Behind each heated plate of a baker, one part must press a heater and, on half of the plates, a temperature sensor into their channels. 6,000 a year.

Datum: the plane of the plate's screw bosses, at the plate's middle; y to the rear.

1. Heater: 8 mm tube with legs at x = ±17 and ±51. Its front bends reach y = -106; its terminals begin at y = 92. It stands 0.4 mm above the bosses.
2. Sensor: 6 × 50 mm, along y, centred at (0, -32), 0.6 mm above the bosses.
3. M4 bosses at x = ±34, y = 0 and ±60. M5 pillars at (0, ±74).
4. A cut-out with a 16 mm hexagon screws to its own boss at (0, 12), and must read the plate's heat directly.
5. Room: x = ±70, and 20 mm above the bosses.
6. 300 °C at the plate and 400 °C at the heater's sheath, with many heating cycles.

Heater and sensor stand proud by only 0.4 and 0.6 mm, and must stay pressed as everything grows and shrinks. That asks for a spring, so I use one sheet of nickel alloy X-750, 0.5 mm thick, age-hardened after bending. The M4 screws lie midway between the heater's legs. When they go down, the sheet bends over the tubes and pushes on them.

In stainless spring steel 301 that push would not last. Cold-rolled 301 keeps its spring force only to about 290 °C, and the sheet lies on a sheath that is some 110 °C hotter. Age-hardened X-750 still keeps its force at 400 °C.

The sheet is 122 mm wide and covers all four legs. It runs from y = -108, past the front bends, to y = 86, which stays 6 mm short of the terminals.

Its two long edges are turned up 9 mm, away from the plate. They stiffen the outer edges, beyond the last row of screws. Their inside radius is 2 mm, four times the thickness, which the strip takes easily, as it is bent while still soft.

A 21 mm hole lets the cut-out sit on its boss without touching the clamp. The part is laser-cut from annealed strip, bent twice, and then age-hardened for 20 hours at 705 °C.

The part in OpenSCAD (millimetres):

```openscad
// Heater clamp. Channel of X-750 spring strip, which screws between all the heater's legs bend over heater and sensor

$fn = 96;

M4_HOLE = 4.5;
M5_HOLE = 5.5;
HEATER_PITCH = 34;
CLAMP_T = 0.5;  // annealed strip, age-hardened after bending
CLAMP_R = 2;
CLAMP_W = 122;
CLAMP_Y = [-108, 86];
CLAMP_EDGE = 9;
CLAMP_SCREWS = [for (s = [-1, 1], y = [-60, 0, 60]) [s * HEATER_PITCH, y]];
CUTOUT = [0, 12];
CUTOUT_HOLE = 21;
STUDS = [[0, -74], [0, 74]];

eps = 0.01;

// Section of the clamp, from bottom up to top, with its two lower corners rounded.
module channel_section(width, bottom, radius, top = CLAMP_EDGE) {
    hull() {
        for (s = [-1, 1])
            translate([s * (width / 2 - radius), bottom + radius])
                circle(r = radius);
        translate([-width / 2, bottom + radius])
            square([width, top - bottom - radius]);
    }
}

CLAMP_HOLES = [[M5_HOLE, STUDS], [M4_HOLE, CLAMP_SCREWS], [CUTOUT_HOLE, [CUTOUT]]];

t = CLAMP_T;

module clamp() {
    difference() {
        translate([0, CLAMP_Y[1], 0])
            rotate([90, 0, 0])
                linear_extrude(height = CLAMP_Y[1] - CLAMP_Y[0])
                    difference() {
                        channel_section(CLAMP_W, 0, CLAMP_R + t);
                        channel_section(CLAMP_W - 2 * t, t, CLAMP_R, CLAMP_EDGE + eps);
                    }
        for (hole = CLAMP_HOLES, place = hole[1])
            translate([place[0], place[1], -eps])
                cylinder(d = hole[0], h = t + 2 * eps);
    }
}

clamp();
```
